Should an arc burn inside a switchgear panel, its gas may press on the bolted rear covers with 25 kPa, and ribs must carry that across to the bolts. Each cover is 949 high, of 2.28 mm steel; measured from its middle and from the frame's rear plane, its raised part is 716 wide inside, lies 20.7 behind that plane and has inside bends of 2.3 radius, its top and bottom rims turn in toward the frame with their inner faces 472.2 above and below the middle, and its bolts sit at ±380 in four rows, 146.5 and 439.5 above and below the middle. One rib belongs to each row, which makes 25 kPa × 293 × 760 = 5.6 kN a rib; at the outermost rows, frame sheets lying in the rear plane reach to within 1 of the bolt line and need at least 25 of overlap, and with two covers a panel 4000 ribs are used a year.

Over a 293 mm strip the cover's sheet alone has a section modulus of 293 × 2.28² / 6 = 254 mm³. The load's moment is 5.6 kN × 760 / 8 = 0.53 kN m, so the sheet would see about 2000 MPa and fold.

The rib is a channel of 2.28 mm DC01, laser-cut and bent, with its legs welded to the cover. Together they form a box 23 deep with about 2760 mm³, which brings the stress to some 190 MPa. The box ends 22 short of the bolts, though, and there the sheet alone bears 2.8 kN × 22 mm = 0.06 kN m. Only some 100 of it round each bolt takes part, or 87 mm³, so it would see about 700 MPa and fold. Before the covers are made, each bolt needs a steel plate under its head, 8 thick, 60 high and 35 wide, which reaches from the flange's bend to its edge, and M8 × 20 bolts. The sheet then spans only 4 from the cover's wall to the plate, and 2.8 kN × 4 mm on 60 of it, or 52 mm³, makes about 215 MPa. Both this and the box's 190 MPa are near this steel's yield, so the cover is to be pressure tested with its plates. DC01 is the cover's kind of steel, and both are powder coated as one piece.

The web faces the frame. It puts metal furthest from the cover and gives the outermost ribs a flat seat; at 60 wide it overlaps the frame's sheets by at least 29. The rib is 0.2 short of the cover at each end, and its corners are rounded to clear the cover's bends. The outer leg of each outermost rib stands only 2.7 from the cover's rim, in a gap some 20 deep where no torch reaches. The cover's designer is therefore asked for slots of 3 × 20 over that leg, one every 100, with their middles 468.4 above and below the cover's. The leg is welded through them from outside, until they are full. They end just where the rim's bend begins, so they are cut after bending.

The model, in FreeCAD, is of the rib alone and still lacks the plates, their M8 × 20 bolts and the cover's slots:

```python
"""Rear cover rib. With the cover it forms a box that ends 22 short of the bolts. The outer ribs lie on the flanges of floor and roof, and on the lap strip.
Their outer legs are welded from outside, through slots in the cover.
x = 0 is the cover's middle, y = 0 the frame's rear plane, and z = 0 the rib's own row of bolts."""

import FreeCAD as App
import Part
from FreeCAD import Vector


def both(half):
    return (-half, half)


SHEET = 2.28
HALF = 400
FLANGE = 40
SEAM_GAP = 0.2  # between sheets that close a corner
REAR_RISE = 23
REAR_SHOULDER = HALF - FLANGE - 2
REAR_RIB_W = 60

(low, high), crown = both(REAR_RIB_W / 2), REAR_RISE - SHEET
start, end = both(REAR_SHOULDER - SEAM_GAP)

profile = [
    (crown, low),
    (0, low),
    (0, high),
    (crown, high),
    (crown, high - SHEET),
    (SHEET, high - SHEET),
    (SHEET, low + SHEET),
    (crown, low + SHEET),
]
points = [Vector(start, y, z) for y, z in profile]
face = Part.Face(Part.makePolygon(points + points[:1]))
part = face.extrude(Vector(end - start, 0, 0))

# bends: the inside radius is one thickness, the outside radius two
for y, radius in ((0, 2 * SHEET), (SHEET, SHEET)):
    bends = [e for e in part.Edges
             if abs(e.CenterOfMass.x) < 1e-4 and abs(e.CenterOfMass.y - y) < 1e-4]
    part = part.makeFillet(radius, bends)

# free corners of the two legs
corners = [e for e in part.Edges
           if abs(e.CenterOfMass.x) > end - 1e-4 and abs(e.CenterOfMass.y - crown) < 1e-4]
part = part.makeFillet(SHEET, corners)

result = part
Part.show(result)
```
